- Closes a signal connection on a motor from above, and keeps its lead from being pulled out.
- Datum D: the middle of the cap's foot, on the seat; the foot is 25.4 x 34 mm. Stay within 16 mm of height.
- Lower half: meets this one 5.3 above the seat from a point K, 0.5 behind D, to the rear, and along the lead in front of K, with 0.8 of rubber between.
- Lead: 6 mm, rising forward at 20° from K, in an 8 mm bush at the front face.
- Band on the lead: front edge 6.4 from K, wings 12.4 across and 1 thick, carried from below.
- Wires inside loop up to 9.3.
- Four 3.5 mm sleeves, tops at 9.5, lie 4.4 in front of and 9.8 behind D, 12.5 to each side. M2.5 screws, heads 5 wide and 2.1 high.
- Mould without side cores; 20,000 a year.

The wires set the height. The roof's underside is at 10 mm, just over their loop, and with a 1.8 mm wall the deck comes to 11.8. The bush's top reaches 12.7 at the front, so only there a hump, 14 mm wide, rises to 13.9 and leaves about 1.2 mm over it.

On each side of the lead a tongue hangs down in front of the band's wing, reaching 1.4 mm below the lead's middle. A pull on the lead ends there, and not at the crimps or the plug. A pad behind each tongue lies 0.05 mm over the wing and stops twist.

Screw heads sit in recesses whose floor is level with the sleeves' tops at 9.5, so they clamp the sleeves and only just hold the lid. They end 0.2 mm below the deck.

Glass-filled nylon keeps the rim stiff. The mould parts along the bent rim, which leaves the lead's seat open to the core.

The part in CadQuery (millimetres):

```python
"""Encoder cap lid. A tongue on each side of the lead reaches through the joint and takes the wing's pull; a pad behind it holds the wing down."""

import cadquery as cq
from math import cos, radians, sin, tan

edge_r = 0.5
cap_wall, gasket_t, gasket_squeeze = 1.8, 1, 0.2
gasket_gap = gasket_t - gasket_squeeze
band_len = 2.5
band_span = 12.4
wing_t = 1
wing_play = 0.05
cap_len = 25.4
cap_w = 34
cap_h = 11.8
cap_lean = 20
cap_split, cap_knee = 5.3, 0.5  # the joint of base and lid rises along the lead from here forward
hump_w, hump_h = 14, 13.9
cap_screws = [(x, y) for x in (-4.4, 9.8) for y in (-12.5, 12.5)]
cap_floor, lid_boss = 9.5, 4
bush_d = 8
sleeve_hole = 3.6
wing_front = 6.4
wing_rib_y = 4.1
tongue_depth = 1.4


def turned(point, angle):
    x, y = point
    return x * cos(radians(angle)) - y * sin(radians(angle)), x * sin(radians(angle)) + y * cos(radians(angle))


def slope(angle):
    return tan(radians(angle))


def rounded_rects(centres, length, width, r):
    return cq.Sketch().push(centres).rect(length, width).reset().vertices().fillet(r)


wing_tip = band_span / 2 + 0.3
lead_plane = cq.Plane(origin=(cap_knee, 0, cap_split), xDir=(0, 1, 0), normal=(-cos(radians(cap_lean)), 0, sin(radians(cap_lean))))
lead_mouth = (cap_knee + cap_len / 2) * cos(radians(cap_lean)) - cap_split * sin(radians(cap_lean))  # from the knee to the front face


def cap_hull(wall=0):
    """Base and lid as one body; the front leans back, square to the lead."""
    ends = []
    for z in (0, hump_h):
        front, rear = -cap_len / 2 + wall * 1.1 + z * slope(cap_lean), cap_len / 2 - wall - z * slope(1.5)
        end = rounded_rects([((front + rear) / 2, 0)], rear - front, cap_w - 2 * (wall + z * slope(1.5)), 1.5 - wall / 3)
        ends.append(end.moved(cq.Location((0, 0, z))))
    return cq.Workplane("XY").placeSketch(*ends).loft(ruled=True)


def below_split(lift):
    """All that lies under the joint of base and lid, lifted by so much."""
    z = cap_split + lift
    return (
        cq.Workplane("XZ")
        .polyline([(-40, -30), (40, -30), (40, z), (cap_knee, z), (-40, z + (40 + cap_knee) * slope(cap_lean))])
        .close()
        .extrude(50, both=True)
    )


def cap_room(boss):
    """The room in base and lid, between corner bosses of that radius."""
    centres = [(x + (3 if x > 0 else -3), y + (2 if y > 0 else -2)) for x, y in cap_screws]
    bosses = cq.Workplane("XY").placeSketch(rounded_rects(centres, 6 + 2 * boss, 4 + 2 * boss, boss)).extrude(hump_h, taper=-1)
    under_roof = cq.Workplane("XY").box(2 * cap_len, 2 * cap_w, cap_h - cap_wall, centered=(True, True, False))
    return cap_hull(cap_wall).cut(bosses).intersect(under_roof).edges(">Z").fillet(0.6)


def lead_seat(d):
    return cq.Workplane(lead_plane).circle(d / 2).extrude(lead_mouth + 2)


def along_lead(s, n):
    """A point of the cap's side view: s forward along the lead from the knee, n above the lead's middle."""
    x, z = turned((-s, n), -cap_lean)
    return cap_knee + x, cap_split + z


def both_sides(points, outer):
    """A side view, drawn out from beside the lead to outer, left and right."""
    return (
        cq.Workplane("XZ")
        .workplane(offset=wing_rib_y)
        .polyline(points)
        .close()
        .extrude(outer - wing_rib_y)
        .mirror("XZ", union=True)
    )


def plumb(point, drop):
    """So far under a point, leaning back by the draft."""
    return point[0] + abs(drop) * slope(2), point[1] - drop


joint_n, wing_n = gasket_gap / 2 * cos(radians(cap_lean)), wing_t / 2 + wing_play
wing_rear, wall_s = wing_front - band_len - wing_play, lead_mouth - cap_wall * 1.1 * cos(radians(cap_lean))

hump_front, roof = -cap_len / 2 + hump_h * slope(cap_lean), cap_h - cap_wall + 0.5
root, pad = along_lead(wall_s - 0.5, joint_n), along_lead(wing_rear + 0.3, wing_n)
tongue = [along_lead(wall_s + 0.5, joint_n), root, plumb(root, 1.8), along_lead(wing_front, -tongue_depth), along_lead(wing_front, wing_n), pad, plumb(pad, pad[1] - roof), (root[0], roof)]

hump = (
    cq.Workplane("XZ")
    .polyline([(-cap_len, cap_h), (hump_front + (hump_h - cap_h) / slope(cap_lean), cap_h), (hump_front, hump_h - 0.01), (-cap_len, hump_h - 0.01)])
    .close()
    .extrude(hump_w / 2, both=True)
)
lid = (
    cq.Workplane("XY")
    .box(2 * cap_len, 2 * cap_w, cap_h, centered=(True, True, False))
    .union(hump)
    .intersect(cap_hull())
)
deck = lid.faces("|Z").faces(">Z[-2]")
lid = deck.edges().filter(lambda e: abs(e.Center().y) > hump_w / 2 + 1 or e.Center().x > 0).fillet(edge_r)
lid = (
    lid.cut(below_split(gasket_gap / 2))
    .cut(cap_room(lid_boss))
    .union(both_sides(tongue, wing_tip))
    .cut(lead_seat(bush_d))
)

front_seats = (
    cq.Workplane("XY", origin=(0, 0, cap_floor))
    .pushPoints([(x, y) for x, y in cap_screws if x < 0])
    .circle(2.7)
    .extrude(4, taper=-2)
)
rear_seats = (
    cq.Workplane("XY", origin=(0, 0, cap_floor))
    .placeSketch(rounded_rects([(x + 3, y + (3 if y > 0 else -3)) for x, y in cap_screws if x > 0], 11.6, 11.6, 2.8))
    .extrude(4, taper=-2)
)
sleeve = cq.Solid.makeCone(sleeve_hole / 2 + 0.1, sleeve_hole / 2, cap_h)
sleeves = cq.Workplane("XY").pushPoints(cap_screws).eachpoint(lambda loc: sleeve.moved(loc))

result = lid.cut(front_seats).cut(rear_seats).cut(sleeves)
```
